A drone's 1.78 kg battery is strapped down on a thin metal tray. Something soft must lie between them, so that the pack neither rattles nor rests on screw heads.

Measured from the tray's centre:
- The pack is 190 × 76 mm, with a flat underside whose long edges are rounded to 4 mm.
- The tray is 192 × 78 mm inside its upturned lips.
- Four button heads, 5.7 mm across and 1.65 mm high, stand on the tray at (±78, ±20).
- The tray has an opening of 130 × 52 mm with 14 mm corners. It must stay clear.
- A hex key reaches screws below through 4 mm holes at (±33, ±33).
- The pack may sit up to 8 mm above the tray.
- Manoeuvres double the pack's weight. The air is at −10 to 40 °C and may be damp.

One per aircraft, 40 a year.

Forty flat pads a year don't justify a die, so I cut this one by laser from 4 mm foam sheet. The sheet is closed-cell polyethylene, which doesn't soak up damp, and its adhesive back holds the pad on the tray with the openings in line.

It measures 186 × 74 mm, which leaves 3 mm at the ends and 2 mm at the sides before the tray's lips. The middle is cut out to match the tray's opening, so access from above is unchanged. The flat of the pack then bears on about 5,800 mm² of foam. At twice the pack's weight, 35 N, that is only 6 kPa, plus whatever the straps add. Even so, 6 kPa can halve a soft upholstery foam, so the grade must take at least 40 kPa to squeeze by a quarter. The straps can then add 34 kPa, about 200 N, before the pack sinks by 1 mm, and it still lies 1.35 mm above the screw heads.

Thickness follows from the screw heads. They stand 1.65 mm high, so 4 mm of foam holds the pack 2.35 mm above them before it is squeezed. Holes of 8 mm clear the 5.7 mm heads by more than 1 mm all round. The four key holes keep the tray's own 4 mm, with 2 mm of foam left to the outer edge.

The part in build123d (millimetres):

```python
"""Battery pad."""

from functools import cache
from build123d import *

BATTERY = (190, 76, 62)
BATTERY_PAD_T = 4
BATTERY_WINDOW = (130, 52, 14)
KEY_HOLE = 4
TRAY_SCREWS = [(x, y) for x in (-78, 78) for y in (-20, 20)]
POWER_HOLES = [(x, y) for x in (-33, 33) for y in (-33, 33)]
CUT = Mode.SUBTRACT
STANDING = (Align.CENTER, Align.CENTER, Align.MIN)


def rounds(places, d, z0, z1, mode=Mode.ADD):
    """A cylinder from z0 to z1 at each place."""
    with Locations(*places), Locations((0, 0, min(z0, z1))):
        Cylinder(d / 2, abs(z1 - z0), align=STANDING, mode=mode)


def holes(places, d, z0, z1):
    rounds(places, d, z0, z1, CUT)


def slab(at, length, width, radius, height, mode=Mode.ADD):
    """A block with round corners that stands on a place."""
    with BuildSketch(at) as sketch:
        RectangleRounded(length, width, radius)
    extrude(sketch.sketch, height, mode=mode)


@cache
def make_battery_pad():
    with BuildPart() as pad:
        slab(Pos(), BATTERY[0] - 4, BATTERY[1] - 2, 5, BATTERY_PAD_T)
        slab(Pos(), *BATTERY_WINDOW, BATTERY_PAD_T, CUT)
        holes(POWER_HOLES, KEY_HOLE, 0, BATTERY_PAD_T)
        holes(TRAY_SCREWS, 8, 0, BATTERY_PAD_T)
    return pad.part


result = make_battery_pad()
```
